This is the right half of a music desk's shelf, and it folds up for packing. Measure from its pivot, a 4 mm rivet shoulder at the ledge's back face. An arm is riveted behind it 133 mm out, and folds flat along its back with only 0.2 mm between them. A page wire turns on a 3.1 mm rivet in front, 207 mm out; the rivet's rolled end, 4.8 mm across and 0.6 mm high, is at the back. When level, the ledge is stopped by a fixed tab whose side lies 4.5 mm inward of the pivot, 17.5 to 19 mm below it and up to 6 mm forward. It shares a 10 N book, 25 mm thick, whose edge comes 202.5 mm out; rivet heads near the pivot stand 5 mm forward. A pupil may pull down with 20 N at the wire's rivet. 100,000 are needed a year.

The pull sets the material: 20 × 207 / 18.4 = 225 N at pivot and tab. An angle of 1.2 mm S355, made in a progressive die, is stiff both downward and forward.

The shelf is 36 mm deep, which leaves 31 mm in front of the rivet heads for the 25 mm book. Its inner end is straight for the first 6 mm, so that it lands flat on the tab. The ledge runs 213 mm out, past the book and the wire's rivet.

That rivet sits on an embossed boss, 1.2 mm high. The hollow behind it swallows the 0.6 mm roll, so the arm folds past.

The pivot hole is 4.3 mm, to leave play after coating. Only 2.3 mm of metal remains on its inner side, and 20 N is expected to bring the hole's rim to yield. That spot needs a test.

The model, in OpenSCAD:

```openscad
// Right ledge.

$fn = 96;

THIN = 1.2;
BEND_R = 1.2;
RIVET_HOLE = 3.4;
SHOULDER_HOLE = 4.3;
PIVOT_X = 7.5;
KITE = 133;  // ledge pivot to the arm's rivet
LEDGE_END = 213;
LEDGE_UP = 6.5;
LEDGE_DOWN = 19;
LEDGE_CORNER = 2;
SHELF = 36;
SHELF_RAKE = 7;
SHELF_CORNER = 6;
STOP_W = 6;  // width and forward reach of the fixed tab, on which this shelf and the left one land
STOP_L = 6;
LEDGE_START = PIVOT_X - STOP_W / 2;
WIRE_AT = 207;
BOSS_D = 7;
BOSS_H = 1.2;  // the boss sinks the wire rivet's roll

root = THIN + BEND_R;
eps = 0.01;

// outline of the back, seen from above
module back() {
    hull() {
        translate([-LEDGE_START, -LEDGE_DOWN - eps])
            square([LEDGE_START + LEDGE_END, eps]);
        translate([0, LEDGE_UP - LEDGE_START])
            circle(r = LEDGE_START);
        translate([LEDGE_END - LEDGE_CORNER, LEDGE_UP - LEDGE_CORNER])
            circle(r = LEDGE_CORNER);
    }
}

function arc(r, from, to, steps = 24) = [
    for (i = [0 : steps])
        let (a = from + (to - from) * i / steps)
            [root - LEDGE_DOWN + r * cos(a), root + r * sin(a)]
];

// cross-section of the bent sheet: back, heel and shelf
module heel() {
    polygon(concat(
        [[LEDGE_UP + eps, 0]],
        arc(root, 270, 180),
        [[-LEDGE_DOWN, SHELF + eps], [THIN - LEDGE_DOWN, SHELF + eps]],
        arc(BEND_R, 180, 270),
        [[LEDGE_UP + eps, THIN]]
    ));
}

// from a raked upper corner to the centre of its rounding
function corner_inset(rise) =
    SHELF_CORNER * tan((90 - atan(SHELF_RAKE / rise)) / 2);

// outline of the shelf, seen from the front
module shelf() {
    hull() {
        polygon([
            [-LEDGE_START, STOP_L],
            [-LEDGE_START, -eps],
            [LEDGE_END, -eps],
            [LEDGE_END, root],
        ]);
        translate([
            LEDGE_END - SHELF_RAKE - corner_inset(SHELF - root),
            SHELF - SHELF_CORNER
        ])
            circle(r = SHELF_CORNER);
        translate([
            SHELF_RAKE - LEDGE_START + corner_inset(SHELF - STOP_L),
            SHELF - SHELF_CORNER
        ])
            circle(r = SHELF_CORNER);
    }
}

module sheet() {
    intersection() {
        translate([-LEDGE_START - eps, 0, 0])
            rotate([90, 0, 90])
                linear_extrude(LEDGE_START + LEDGE_END + 2 * eps)
                    heel();
        translate([0, 0, -eps])
            linear_extrude(SHELF + 2 * eps)
                back();
        translate([0, LEDGE_UP + eps, 0])
            rotate([90, 0, 0])
                linear_extrude(LEDGE_UP + LEDGE_DOWN + 2 * eps)
                    shelf();
    }
}

// embossed boss under the wire's eye; its 45 degree flank runs on below the base by eps
module boss() {
    translate([WIRE_AT, 0, -eps])
        cylinder(h = BOSS_H + eps, r1 = BOSS_D / 2 + BOSS_H + eps, r2 = BOSS_D / 2);
}

module hole(x, d) {
    translate([x, 0, -eps])
        cylinder(h = THIN + BOSS_H + 2 * eps, d = d);
}

difference() {
    union() {
        sheet();
        translate([0, 0, THIN])
            boss();
    }
    boss();
    hole(0, SHOULDER_HOLE);
    for (x = [KITE, WIRE_AT])
        hole(x, RIVET_HOLE);
}
```
